A steel bracket holds a rocking air cylinder on a clamp body. The cylinder's thrust tries to slide the bracket along the body at each of its screws, and this part must stop that.

- Each joint has an M8 screw through its centre; the screw stays.
- Around the screw, the body has a flat-bottomed 10 H7 recess 4.5 mm deep. The bracket has a matching one 3 mm deep.
- Body and bracket must meet face to face.
- Shear at one joint: up to 2.1 kN, reversing with every stroke, with no play.
- Four joints per clamp, 400 clamps a year: 1,600 pieces.

The screw occupies the middle of the joint, so the shear has to pass around it. A hollow dowel does this, and the screw is left only to clamp.

I turn it from C45 bar. The outside is 10.03 mm, a light press in both recesses, because any clearance would be hammered larger by the reversing load. The 8.3 mm bore clears the M8 screw. The ring left has 25 mm² of section, so 2.1 kN gives about 84 MPa of mean shear and, in so thin a ring, about twice that at the peak: 168 MPa. C45 yields in shear near 200 MPa, so the sleeve alone would hold, but with little to spare under a reversing load. The screw must therefore stay tight: at 20 N·m it clamps with about 12 kN, and even at a friction of 0.1 the faces then take 1.2 kN of the shear. The 0.9 kN left gives a peak of about 72 MPa.

The recesses are 7.5 mm deep together. Each may come out 0.1 mm shallow, which leaves 7.3 mm. The sleeve is 7.3 mm long, to be held to +0/−0.2 mm, so it never holds the two faces apart. Both outer ends have 0.3 mm chamfers and the part is symmetrical, so it can go in either way round.

CAD program (OpenSCAD, mm):

```openscad
// Locating sleeve. Tight in both body and bracket, it takes the cylinder's thrust in shear without play, so that its screw only clamps.

$fn = 96;

END_PLAY = 0.2;  // between machined faces
BREAK = 0.3;
// hollow dowels round the screws
LOCATOR_D = 10;
LOCATOR_BORE = 8.3;
LOCATOR_PRESS = 0.03;
// their depth in the body and in the bracket
LOCATOR_SEAT = 4.5;
LOCATOR_POCKET = 3;
LOCATOR_L = LOCATOR_SEAT + LOCATOR_POCKET - END_PLAY;

// Half the section of a turned piece, from points [diameter, z].
module section(points) {
    polygon([for (p = points) [p[0] / 2, p[1]]]);
}

// Points [diameter, z] of one end of a symmetric piece, followed by those of the other end.
function both_ends(points) = concat(
    points,
    [for (i = [len(points) - 1 : -1 : 0]) [points[i][0], -points[i][1]]]
);

d = LOCATOR_D + LOCATOR_PRESS;

rotate_extrude()
    section(both_ends([
        [LOCATOR_BORE, LOCATOR_L / 2],
        [d - 2 * BREAK, LOCATOR_L / 2],
        [d, LOCATOR_L / 2 - BREAK]
    ]));
```
